- Closes the front of a 53 mm DC motor, carries the rotor's front bearing and holds a gearbox adapter. Distances run back from the adapter's face.
- Adapter: 25 H7 bore; four M4 screws on a 36 mm circle, first at 45°, reaching 7.8 mm in.
- Motor tube: end at 6 mm, outside 53, bore 47.5 H7 for 4.5 mm. A 2 mm pin at 8 mm and 247° reaches in to radius 20.4.
- Bearing: 19 × 6, front face at 1 mm, pushed forward with 20 N; it must slide in.
- Two M3 tie screws at radius 19, at 90° and 270°, heads 5.6 × 2.4, below the adapter's face. Their threads start 82 mm back, out of sight.
- Coil ends turn within 29.8 mm diameter from 17 mm back; magnets start at 22.
- The closed motor is magnetised, so its angle must be readable outside.
- Carries a 0.9 kg motor; 10,000 a year.

One piece must hold threads, a bearing and three centred faces, so I die-cast it in zinc and turn the spigot, shoulder and bearing seat in one chucking. The pilot and the front face are turned in a second, with the part held true by its spigot.

- The back is hollowed to a 2.5 mm web. Eight 1.8 mm ribs join the hub, rim and screw bosses. Pocket walls have 1.5° of draft.
- The 19.01 mm seat lets the bearing slide up to a lip with a 14 mm hole, which catches only the outer ring.
- A 24.98 mm pilot, 2 mm high, centres the adapter. The M4 threads go right through, so the screws get nearly their full 7.8 mm.
- The tie-screw heads sit in 3 mm recesses. Behind them, 9 mm posts steer the long screws toward threads nobody can see. The posts end at 19 mm, short of the magnets, and pass the coils by about 1 mm.
- A cast slot, 2.1 mm wide, takes the pin and sets the angle. A notch in the front rim shows it to the magnetiser.

The part in CadQuery (millimetres):

```python
"""Front shield. Its origin is on the motor's mounting face, where the adapter sits; z points forward, so distances back are negative, and angles run counter-clockwise seen from the front. Ribs tie the hub to the bosses; two posts guide the tie screws up to the magnets."""

import math
import cadquery as cq

MOTOR_TURN = 45  # brushes and magnets lie between the adapter screws
LEAD_IN = 0.3  # chamfer of the pilot, the spigot and the bearing seat
SPIGOT_PLAY = 0.02  # spigots h6 in seats H7
SLIDE_PLAY = 0.02
DRAFT = 1.5
CAST_FILLET = 0.5
MOTOR_D = 53
FRONT_SEAT_D = 47.5
DOWEL_L = 6
DOWEL_ANGLE = 247
DOWEL_SLOT_W, DOWEL_SLOT_L = 2.1, 3.3
FRONT_RIM = 6
ROTOR_BEARING = (6, 19, 6, 10.2, 16.4)  # 626 ZZ C3
ROTOR_SEAT_D = ROTOR_BEARING[1] + SLIDE_PLAY / 2
ADAPTER_CIRCLE = 36
ADAPTER_M = 4
PILOT_D, PILOT_H = 25, 2  # on the motor's face
SHIELD_SPIGOT_L = 4
SHIELD_BORE, HUB_D = 43.4, 23.5
FRONT_EDGE, FRONT_WEB, FRONT_LIP_D, FRONT_LIP = 0.8, 2.5, 14, 1
RIB_W, ADAPTER_BOSS_D, TIE_PAD_D, POCKET_CORNER = 1.8, 7, 8.6, 0.8
TIE_R = 19
TIE_HOLE = 3.2
TIE_SINK_D = 6
TIE_SINK = 3
TIE_GUIDE_L = 9
RIM_NOTCH_W, RIM_NOTCH_DEPTH = 3.2, 2.5
POST_D = 6


def tan(angle):
    return math.tan(math.radians(angle))


def section(*corners):
    """Half section in the XZ plane through (diameter, z) or (diameter, z, chamfer)."""
    points = [cq.Vector(c[0] / 2, c[1], 0) for c in corners]
    outline = []
    for i, c in enumerate(corners):
        if len(c) == 3:
            for neighbour in (points[i - 1], points[(i + 1) % len(points)]):
                outline.append(points[i] + (neighbour - points[i]).normalized() * c[2])
        else:
            outline.append(points[i])
    return cq.Workplane("XZ").polyline([(p.x, p.y) for p in outline]).close()


def pocket_outlines(z, inset):
    """Outlines of the pockets between hub, ribs and bosses at station z, where the draft has brought the walls in by inset."""
    sketch = cq.Sketch().circle(SHIELD_BORE / 2 - inset).circle(HUB_D / 2 + inset, mode="s")
    for angle in (0, 45, 90, 135):
        sketch = sketch.rect(2 * SHIELD_BORE, RIB_W + 2 * inset, angle, mode="s")
    for r, count, first, d in ((ADAPTER_CIRCLE / 2, 4, MOTOR_TURN, ADAPTER_BOSS_D), (TIE_R, 2, 90, TIE_PAD_D)):
        for i in range(count):
            angle = first + i * 360 / count
            a = math.radians(angle)
            centre = ((r + d / 2) * math.cos(a), (r + d / 2) * math.sin(a))
            sketch = sketch.push([centre]).slot(d, d + 2 * inset, angle, mode="s").reset()

    def turn(face):
        return math.atan2(face.Center().y, face.Center().x)

    outlines = []
    for face in sorted(sketch.faces().vals(), key=turn):
        # the vertices in between are where the bosses run smoothly into their sides
        corners = [v for v in face.Vertices() if not 16 < v.Center().Length < 21]
        rounded = face.fillet2D(POCKET_CORNER - inset, corners)
        outlines.append(rounded.outerWire().moved(cq.Location(cq.Vector(0, 0, z))))
    return outlines


def dowel_slot(end):
    """The cast slot in the shield's spigot, which ends at that station."""
    inner, outer = DOWEL_SLOT_W / 2, DOWEL_SLOT_W / 2 + (DOWEL_SLOT_L + 1) * tan(DRAFT)
    return (
        cq.Workplane("YZ", origin=(SHIELD_BORE / 2 - 1, 0, end))
        .polyline([(-outer, -1), (outer, -1), (inner, DOWEL_SLOT_L), (-inner, DOWEL_SLOT_L)])
        .close()
        .extrude(DOWEL_L)
        .rotate((0, 0, 0), (0, 0, 1), DOWEL_ANGLE)
    )


rear, spigot, pilot = -FRONT_RIM - SHIELD_SPIGOT_L, FRONT_SEAT_D - SPIGOT_PLAY, PILOT_D - SPIGOT_PLAY
shield = section(
    (FRONT_LIP_D + 2 * (PILOT_H + FRONT_LIP) * tan(2 * DRAFT), PILOT_H),
    (pilot, PILOT_H, LEAD_IN),
    (pilot, 0),
    (MOTOR_D - 2 * FRONT_RIM * tan(DRAFT), 0, FRONT_EDGE),
    (MOTOR_D, -FRONT_RIM),
    (spigot, -FRONT_RIM),
    (spigot, rear, LEAD_IN),
    (ROTOR_SEAT_D, rear, LEAD_IN),
    (ROTOR_SEAT_D, -FRONT_LIP),
    (FRONT_LIP_D, -FRONT_LIP),
).revolve(360, (0, 0, 0), (0, 1, 0))

pocket_draft = (-rear - FRONT_WEB) * tan(DRAFT)
for opening, floor in zip(pocket_outlines(rear, 0), pocket_outlines(-FRONT_WEB, pocket_draft)):
    pocket = cq.Workplane(obj=cq.Solid.makeLoft([opening, floor], True))
    shield = shield.cut(pocket.faces(">Z").edges().fillet(CAST_FILLET))

for y in (TIE_R, -TIE_R):
    sink = cq.Solid.makeCone(
        TIE_SINK_D / 2, TIE_SINK_D / 2 + TIE_SINK * tan(2 * DRAFT), TIE_SINK, cq.Vector(0, y, -TIE_SINK)
    )
    shield = shield.cut(cq.Workplane(obj=sink))

# the notch that sets the finished motor in the magnetiser
notch_top = RIM_NOTCH_W / 2 + RIM_NOTCH_DEPTH * tan(2 * DRAFT)
notch = (
    cq.Workplane("XZ", origin=(0, TIE_R, 0))
    .polyline([
        (-RIM_NOTCH_W / 2, -RIM_NOTCH_DEPTH),
        (RIM_NOTCH_W / 2, -RIM_NOTCH_DEPTH),
        (notch_top, 0),
        (-notch_top, 0),
    ])
    .close()
    .extrude(-MOTOR_D / 4)
)
shield = shield.cut(notch).cut(dowel_slot(rear))

for y in (TIE_R, -TIE_R):
    post = cq.Solid.makeCone(
        POST_D / 2, POST_D / 2 + TIE_GUIDE_L * tan(DRAFT), TIE_GUIDE_L, cq.Vector(0, y, rear - TIE_GUIDE_L)
    )
    shield = shield.union(cq.Workplane(obj=post))

tie_holes = cq.Workplane("XY").polarArray(TIE_R, 90, 360, 2).circle(TIE_HOLE / 2).extrude(MOTOR_D, both=True)
adapter_holes = (
    cq.Workplane("XY")
    .polarArray(ADAPTER_CIRCLE / 2, MOTOR_TURN, 360, 4)
    .circle(ADAPTER_M / 2)
    .extrude(MOTOR_D, both=True)
)
shield = shield.cut(tie_holes).cut(adapter_holes)

result = shield
```
